Between two frame members inside a rover's hull, this piece carries the slewing ring of the tow hitch. Take the centreline, the axle and the ground as datum. The members' facing sides are at ±82 mm, with M6 screws entering from outside at -45, -100 and -155, 100 mm high. The ring, 120 mm in diameter, is centred at -95 on a spacer whose underside is at 128 mm; eight M5 screws on a 105 mm circle come down through both, the first 22.5 degrees off the axle's direction. A 14 mm finger turns in the ring's axis and reaches down to 119 mm. A sensor board hangs below on two M3 standoffs, 36 mm apart across the hull. The hitch presses with 300 N, or lifts with 1,000 N and tilts with 213 N m in any direction. The hull is dry inside, and 60 are built a year.

A folded channel drops between the members and puts the ring where the brief wants it. I use 5 mm 5052-H32, 140 mm long, with legs of 40 mm against the members.

Lifted and tilted sideways, the ring loads one leg with 213 / 0.164 + 500 = 1.8 kN. The top bends most along the outer screws, 33.5 mm in from the member: 60 N m on about 127 mm of net width gives 114 MPa. The alloy yields at 193.

Every screw comes from the far side of the sheet, where no spanner fits once the piece is in. So the six leg holes and the eight ring holes take clinch nuts. A 20 mm hole lets the finger through with 3 mm all round. The two holes for the standoffs are only 4.2 mm in 5 mm plate, so they are drilled after the laser. It stays uncoated inside the dry hull.

The model, in build123d:

```python
"""Bridge."""

from math import cos, radians, sin
from build123d import *

SHEET, SHEET_R = 3, 4  # hull sheet and its inside bend radius
PLATE, PLATE_R = 5, 6.5  # the bridge's plate and its inside bend radius
CLINCH = {4: (5.4, 7.9, 2), 5: (6.4, 8.7, 2), 6: (8.7, 11, 4), 8: (10.5, 12.7, 5.5)}  # clinch nuts: shank, body, height
FLOOR_Z, DECK_Z = 70, 165
MID_Z = (FLOOR_Z + DECK_Z) / 2
SPINE_X = 82
PIVOT_Y = -95
BRIDGE_Z, BRIDGE_Y, BRIDGE_LEG = 128, (-170, -30), 40
BRIDGE_BOLT_Y, BRIDGE_BOLT_DROP = (-155, -100, -45), 17.5
OUTER_PCD = 105
RING_BOLTS = 8
FINGER_D = 14
SENSOR_POSTS = 36


def at(point, way=(0, 0, 1)):
    """A place whose z axis points along way."""
    return Plane(origin=point, z_dir=way).location


def grid(centre, dx, dy):
    return [(centre[0] + x, centre[1] + y) for x in sorted({-dx / 2, dx / 2}) for y in sorted({-dy / 2, dy / 2})]


def circle_of(pcd, count=RING_BOLTS):
    return [(pcd / 2 * cos(turn), pcd / 2 * sin(turn)) for turn in (radians(360 * (k + 0.5) / count) for k in range(count))]


SIDES = (1, -1)
BRIDGE_NUTS = [at((side * (SPINE_X - PLATE), y, MID_Z - BRIDGE_BOLT_DROP), (-side, 0, 0)) for side in SIDES for y in BRIDGE_BOLT_Y]
SENSOR_HOLES = grid((0, 0), SENSOR_POSTS, 0)


def bent(points, t=SHEET, r=SHEET_R):
    """Section of a bent sheet: one face runs through the points, and the metal lies to their left."""
    outer = [Vector(p) for p in points]
    lefts = [(b - a).normalized().rotate(Axis.Z, 90) for a, b in zip(outer, outer[1:])]
    mitres = [lefts[0], *((a + b) / (1 + a.dot(b)) for a, b in zip(lefts, lefts[1:])), lefts[-1]]
    inner = [p + m * t for p, m in zip(outer, mitres)]
    with BuildSketch() as section:
        Polygon(*outer, *inner[::-1], align=None)
        for k in range(1, len(outer) - 1):
            turns_left = lefts[k - 1].cross(lefts[k]).Z > 0
            fillet(section.vertices().sort_by_distance(outer[k])[0], r + t if turns_left else r)
            fillet(section.vertices().sort_by_distance(inner[k])[0], r if turns_left else r + t)
    return section.sketch


foot = BRIDGE_Z - BRIDGE_LEG
with BuildPart() as part:
    with BuildSketch(Plane.XZ.offset(-BRIDGE_Y[1])):
        add(bent([(SPINE_X, foot), (SPINE_X, BRIDGE_Z), (-SPINE_X, BRIDGE_Z), (-SPINE_X, foot)], PLATE, PLATE_R))
    extrude(amount=BRIDGE_Y[1] - BRIDGE_Y[0])
    with Locations(*BRIDGE_NUTS):
        Hole(CLINCH[6][0] / 2, PLATE + 1)
    with Locations(*((x, y + PIVOT_Y, BRIDGE_Z) for x, y in circle_of(OUTER_PCD))):
        Hole(CLINCH[5][0] / 2, PLATE + 1)
    with Locations((0, PIVOT_Y, BRIDGE_Z)):
        Hole(FINGER_D / 2 + 3, PLATE + 1)
        with Locations(*SENSOR_HOLES):
            Hole(2.1, PLATE + 1)

result = part.part
```
